A rain hood shelters the controls of a parking kiosk. This piece closes the hood's front, carries the sign and forms the edge that drips.

Heights are measured down from the hood's top, depths back from its front plane.

- The hood is an arch of 1.5 mm steel, 470 mm wide outside and 467 inside, with 25 mm outside shoulder radii. Its cheeks reach 95 mm down at the front.
- The sign, 390 × 47 mm, is centred 37 mm down and needs a flat seat.
- A light bar under the hood's top, from 43 to 57 mm deep, must shine straight down.
- The camera's window, 137 mm down and 145 mm deep, needs a clear view to 15° above horizontal.
- The lower edge is within reach of hands and must be stiff and blunt.
- Outdoor use; 150 pieces a year.

The sign needs a flat face to 60.5 mm down, and the camera allows an edge no lower than 98 mm. The plate ends at 80 mm, which leaves the camera atan(57 / 145) = 21° of upward view.

It is one piece of 1.5 mm galvanised DX51D, laser-cut, with a single bend. The face repeats the arch, 470 mm wide with 25 mm corners, and covers the hood's front edge, where it is welded and ground before powder coating.

The lower edge turns back as a 35 mm lip. That stiffens the long edge and shows the hand a bend instead of a cut edge. The lip stops 8 mm short of the light bar, so light falls straight down past it.

Lip and bend are 466.6 mm wide and fit between the cheeks with 0.2 mm a side. The wide part of the face stops at 77 mm, where the bend begins.

The model, in OpenSCAD:

```openscad
// Hood front. Origin at the middle of its top front edge.

$fn = 96;

T = 1.5;
BEND = 2 * T; // from an outer face to the start of its bend
CORNER_GAP = 0.2;
WIDTH = 470;
HALF = WIDTH / 2;
INNER = HALF - T;
RIM = 20; // the lip's section runs this far up from the lower edge, to merge with the plate
SHOULDER = 25;
BROW = 80;
BROW_LIP = 35;

// Points of an arc about the centre of the bend
function bend_arc(r, from, to, steps = $fn / 4) = [
    for (i = [0 : steps])
        let (a = from + (to - from) * i / steps)
        [BEND + r * cos(a), BEND - BROW + r * sin(a)]
];

module plate() {
    translate([0, T, 0])
        rotate([90, 0, 0])
            linear_extrude(height = T)
                hull() {
                    translate([-HALF, BEND - BROW])
                        square([WIDTH, BROW - BEND - SHOULDER]);
                    for (side = [-1, 1])
                        translate([side * (HALF - SHOULDER), -SHOULDER])
                            circle(r = SHOULDER);
                }
}

module lip() {
    rotate([90, 0, 90])
        linear_extrude(height = 2 * (INNER - CORNER_GAP), center = true)
            polygon(concat(
                [[0, RIM - BROW]],
                bend_arc(BEND, 180, 270),
                [[BROW_LIP, -BROW], [BROW_LIP, T - BROW]],
                bend_arc(BEND - T, 270, 180),
                [[T, RIM - BROW]]
            ));
}

module brow() {
    union() {
        plate();
        lip();
    }
}

brow();
```
